Please design the valve body of a drug transfer device. Datum: where the plug's axis crosses the port line.

- HDPE plug: 5.10 mm across at the datum, widening downwards 0.6° a side; land from -6.2 to 1.6; neck 4.1; snap head 4.6, underside at 3.15.
- Opposite ports: ISO 80369-7 female lock, and male cone. The male lock's polycarbonate threaded ring, 10.1 across, butts 7.3 from the datum; its tongue is 9.2 across, 0.6 long, bore 8.0. Needle pull 35 N.
- Vial adapter, face at -6.2: two claws in line with the ports, 5 wide, lips 4.0 from the axis, undersides 1.55 above the face in mid-claw and rising with the ramps' lead, tops 2.85. Ramps between radius 5.05 and 6.45 start 50° past each claw; right-hand lead 6.

A 90° turn must lift the body 1.5 and free it; a straight pull must not. Also 5 N on the syringe, 80 out, and 3 bar. Yearly need: 5,000,000.

Clear polycarbonate gives the soft plug a hard bore and welds to the ring. The bore is 5.01 mm at the ports, 0.09 under the plug, in a 7.7 mm barrel. A 4.3 mm lip holds the plug's head.

At the foot, two flanges of radius 4.8, 1.4 thick on the port line and rising with the same lead, sit under the claws. Between them the body is cut to the barrel's width, so after 90° it passes the 8.0 mm between the lips. Two teeth out to radius 6.1 ride the ramps and stop on the claws' sides.

The ring's seat is 8.8 across, so its 9.2 tongue melts in by 0.2 a side; 0.8 depth leaves 0.2 for the melt. Below the port line the dished back is cut off at 3.1 mm, which clears the claws by 0.25. The male cone is 7.6 long and the female one 7.8 deep, both with 6% taper. Straight pins mould all three bores.

The part in FreeCAD (millimetres):

```python
"""Housing."""

import math
import FreeCAD as App
import Part
from FreeCAD import Vector

DRAFT = math.tan(math.radians(0.6))
PLAY = 0.15
AXIS_Z = 23.6  # the luers' axis above the vial adapter's rim
TWIST_LEAD = 6
LUER_TAPER, LUER_TIP_D, LUER_MOUTH_D, LUER_LENGTH, LUER_DEPTH = 0.06, 3.96, 4.29, 7.6, 7.8
LUG_D = 7.78
LOCK_D = 8
LOCK_LEAD = 5
DUCT_D = 1.2
ROOF_Z = 17.4
CLAW_W = 5
BARREL_D, BARREL_TOP, FOOT = 7.7, 3.9, ROOF_Z - AXIS_Z
INLET_X, INLET_D, THREAD_L, OUTLET_X = -12.4, 6.2, 3.6, 12.7
CONE_X = OUTLET_X - LUER_LENGTH
NECK_D, DISH_X, COLLAR_X, COLLAR_END, COLLAR_D = 5.4, 5.2, 7.3, 9.9, 10.1
TONGUE_D = 8.8
TONGUE_L = 0.6
FLASH_ROOM = 0.2
FLANGE_R, FLANGE_T, TOOTH_R, TOOTH_H, RAMP_START = 4.8, 1.4, 6.1, 2.3, 50
PLUG_D, PLUG_SHOULDER = 5.1, 1.7
LIP_D, LIP_Z, LIP_H, HEAD_D = 4.3, 2.2, 0.8, 4.6
PLUG_GRIP = 0.09

ORIGIN, X, Y, Z = Vector(0, 0, 0), Vector(1, 0, 0), Vector(0, 1, 0), Vector(0, 0, 1)


def outline(rows, up=Z):
    """A face through the rows; a third number rounds that corner."""
    points = [X * row[0] + up * row[1] for row in rows]
    corners = []
    for i, row in enumerate(rows):
        point = points[i]
        if len(row) == 2:
            corners.append((point,))
            continue
        radius = row[2]
        back = (points[i - 1] - point).normalize()
        ahead = (points[(i + 1) % len(points)] - point).normalize()
        half = back.getAngle(ahead) / 2
        reach = radius / math.tan(half)
        middle = point + (back + ahead).normalize() * (radius / math.sin(half) - radius)
        corners.append((point + back * reach, middle, point + ahead * reach))
    edges = []
    for i, corner in enumerate(corners):
        edges.append(Part.LineSegment(corners[i - 1][-1], corner[0]).toShape())
        if len(corner) == 3:
            edges.append(Part.Arc(*corner).toShape())
    return Part.Face(Part.Wire(edges))


def turned(rows, axis):
    """The solid of revolution of an outline."""
    return outline(rows).revolve(ORIGIN, axis, 360)


def two_starts(rows, lead, start, end):
    """Both starts of a right-hand thread about Z, between two angles; the rows are its section at 0 deg."""
    path = Part.Wire(Part.makeHelix(lead, lead * (end - start) / 360, rows[0][0]))
    ridge = path.makePipeShell([outline(rows).OuterWire], True, True)
    return Part.makeCompound([ridge.rotated(ORIGIN, Z, start + turn).translated(Z * (lead * start / 360)) for turn in (0, 180)])


def luer_socket():
    """Half section of the ISO 80369-7 female cone, from its floor out to the mouth at x = 0."""
    mouth, lead_in = LUER_MOUTH_D / 2, 0.15
    return [(LUER_DEPTH, mouth - LUER_DEPTH * LUER_TAPER / 2), (lead_in, mouth - lead_in * LUER_TAPER / 2), (0, mouth + lead_in)]


def plug_radius(z):
    return PLUG_D / 2 - z * DRAFT


def valve_bore():
    # Half section of the plug's seat, and of the lip that keeps it
    grip, head = PLUG_GRIP / 2, HEAD_D / 2 + PLAY
    return [(0, FOOT), (plug_radius(FOOT) + 0.2, FOOT), (plug_radius(FOOT + 0.5) - grip, FOOT + 0.5),
            (plug_radius(PLUG_SHOULDER) - grip, PLUG_SHOULDER), (LIP_D / 2, LIP_Z + 0.2), (LIP_D / 2, LIP_Z + LIP_H),
            (head, LIP_Z + LIP_H), (head + 0.05, BARREL_TOP), (0, BARREL_TOP)]


barrel, cone_r, floor = BARREL_D / 2, (LUER_TIP_D + LUER_LENGTH * LUER_TAPER) / 2, COLLAR_X - TONGUE_L - FLASH_ROOM

# Dished back of the lock's collar, with a seat for the threaded ring; underneath it clears the claws
housing = turned([(0, NECK_D / 2), (barrel + 0.45, NECK_D / 2, 0.4), (DISH_X, COLLAR_D / 2, 1), (COLLAR_X, COLLAR_D / 2), (COLLAR_X, TONGUE_D / 2),
                  (floor, TONGUE_D / 2), (floor, LOCK_D / 2), (CONE_X + 1, LOCK_D / 2, 0.3),
                  (CONE_X, cone_r + 0.25, 0.4), (CONE_X, 0), (0, 0)], X)
housing = housing.cut(Part.makeBox(2 * COLLAR_END, COLLAR_D, INLET_D, Vector(-COLLAR_END, -COLLAR_D / 2, -1.5 * INLET_D)))

# Valve barrel, syringe port and ISO 80369-7 male cone
housing = housing.fuse(turned([(0, FOOT), (barrel, FOOT), (barrel, BARREL_TOP, 0.5), (0, BARREL_TOP)], Z)).removeSplitter()
housing = housing.fuse(turned([(INLET_X, 0), (OUTLET_X, 0), (OUTLET_X, LUER_TIP_D / 2, 0.15), (CONE_X, cone_r), (0, cone_r),
                               (0, INLET_D / 2), (INLET_X, INLET_D / 2)], X)).removeSplitter()

# Thread of the ISO 80369-7 female lock: right hand, two starts, running out
root, crest = INLET_D / 2 - 0.2, LUG_D / 2
thread = two_starts([(root, -0.8), (root, 0.8), (crest, 0.35), (crest, -0.35)], LOCK_LEAD, 0, 1.02 * 360)
thread = thread.rotated(ORIGIN, Y, 90).translated(X * (INLET_X + 0.4 - LOCK_LEAD / 2))
thread = thread.common(turned([(INLET_X, 0), (INLET_X, crest + 0.2), (INLET_X + THREAD_L / 2, crest + 0.2),
                               (INLET_X + THREAD_L, root + 0.1), (INLET_X + THREAD_L, 0)], X))
housing = housing.fuse(thread).removeSplitter()

# Two helical flanges, whose flats pass the claws after the twist; the tooth on each rides a ramp and stops both ways
flanges = two_starts([(barrel - 0.5, -2), (FLANGE_R, -2), (FLANGE_R, FLANGE_T, 0.1), (barrel - 0.5, FLANGE_T)], TWIST_LEAD, -75, RAMP_START)
flanges = flanges.translated(Z * FOOT)
flanges = flanges.common(turned([(0, FOOT), (FLANGE_R - 0.2, FOOT), (FLANGE_R + 2, FOOT + 2), (0, FOOT + 2)], Z))
flanges = flanges.common(Part.makeBox(2 * TOOTH_R, BARREL_D - 0.1, 2 * AXIS_Z, Vector(-TOOTH_R, -(BARREL_D - 0.1) / 2, -AXIS_Z)))
side = [(barrel, 0), (barrel, CLAW_W / 2, PLAY), (2 * TOOTH_R, CLAW_W / 2)]
tooth = outline(side + [(y, x, *radius) for x, y, *radius in reversed(side)], Y).extrude(Z * TOOTH_H).translated(Z * FOOT)
tooth = tooth.common(Part.makeCylinder(TOOTH_R, TOOTH_H, Z * FOOT))
flanges = flanges.fuse([tooth, tooth.rotated(ORIGIN, Z, 180)]).removeSplitter()
# The ramps' cutters reach into the barrel, which fills that part again
ramps = two_starts([(barrel - 0.5, -1), (TOOTH_R + 1, -1), (TOOTH_R + 1, 0), (barrel - 0.5, 0)], TWIST_LEAD, -5, 20)
flanges = flanges.cut(ramps.rotated(ORIGIN, Z, RAMP_START).translated(Z * FOOT))
housing = housing.fuse(flanges).removeSplitter()

housing = housing.cut(turned(valve_bore(), Z))

# Female cone; the ducts to the plug
socket = [(INLET_X + x, r) for x, r in luer_socket()]
housing = housing.cut(turned([(INLET_X, 0), (OUTLET_X, 0), (OUTLET_X, DUCT_D / 2 + OUTLET_X * DRAFT), (0, DUCT_D / 2),
                              (socket[0][0], DUCT_D / 2 + 0.1), *socket], X))

result = housing.removeSplitter()
Part.show(result)
```
